A glue press hangs in a bridge over a conveyor, and two of these rails, one upstream and one downstream, hold it down while it pushes. Each spans 2,790 mm between the faces of 60 mm square steel legs; cross-bearers of 40 mm tube lie on top in pairs, and those at 670, 1,130, 1,590 and 2,050 mm from one leg each lift the rail with 590 N at peak. At 1,360 mm a 60 mm square post ties it to an equal rail 230 mm above. The cylinders have 12 mm of stroke in hand when the pads touch, so the rail may give a few millimetres; 24 a year.

Stiffness decides here, because every millimetre the rail rises is taken from the press's 12 mm reserve. In 60 × 60 × 6 mm box tube, taken as simply supported, the four loads give 590 × (705 + 1,165) = 1.1 kN m and 56 MPa. It would rise about 7 mm on its own. The post makes the equal rail above share the load, which brings this to roughly 3.5 mm, and the welded ends reduce it further.

A 4 mm wall would be strong enough but would rise about 9 mm alone, using up more of the reserve.

The tube matches the legs' 60 mm faces, so it butts on them squarely and is welded all round. It is S235, sawn to 2,790 mm and left without holes: bearers and post are welded on wherever the frame jig places them.

The model, in FreeCAD:

```python
"""Bridge rail."""

import FreeCAD as App
import Part
from FreeCAD import Vector

TUBE_CORNER = 1.5  # EN 10210 hollow sections: outer radius over wall
T60 = (60, 60, 6)
BRIDGE_Y = (-860, 1990)


def rounded_bar(width, height, radius, length):
    bar = Part.makeBox(width, height, length, Vector(-width / 2, -height / 2, 0))
    corners = [e for e in bar.Edges if e.BoundBox.ZLength > length / 2]
    return bar.makeFillet(radius, corners)


def box_tube(width, height, wall, length):
    outer = rounded_bar(width, height, TUBE_CORNER * wall, length)
    inner = rounded_bar(width - 2 * wall, height - 2 * wall, (TUBE_CORNER - 1) * wall, length)
    return outer.cut(inner)


BRIDGE_L = BRIDGE_Y[1] - BRIDGE_Y[0] - T60[0]
section = T60
length = BRIDGE_L

result = box_tube(*section, length)
Part.show(result)
```
